There is a gap to fill between the hot rim of a water bath's tank and the painted housing under it, along the front and the rear. Datum is the centre of the bath.

The housing offers a flat ledge from 152 to 157 mm off centre, straight for 338 mm. The underside of the stainless rim lies 2.7 mm above it, but welded parts make that gap vary by up to a millimetre. The tank stands on its own supports, so this part must give way and not lift it. It has to stay with the tank when the tank is taken out. The rim reaches nearly 100 °C and is often damp. One bath takes two, so 6,000 a year.

The part must be soft, insulating and fit for 100 °C: silicone foam with adhesive on one side, which sticks to the rim. It is bought as a profile and cut to length, so it needs no tool.

The section is 5 mm wide, as wide as the flat ledge, and 4 mm high. In the nominal gap of 2.7 mm it is squeezed by a third. It still touches if the gap opens by a millimetre, and it has height left to give if the gap closes by one.

At 320 mm it ends 9 mm short of the ledge at each end and stays clear of the housing's corners.

The part in CadQuery (millimetres):

```python
"""Long rim strip. The origin is the strip's own centre, which lies 154.5 mm in front of or behind the centre of the bath."""

import cadquery as cq

FOAM_W = 5
FOAM_H = 4
FOAM_LONG = 320
length = FOAM_LONG

result = cq.Workplane("XY").box(length, FOAM_W, FOAM_H)
```
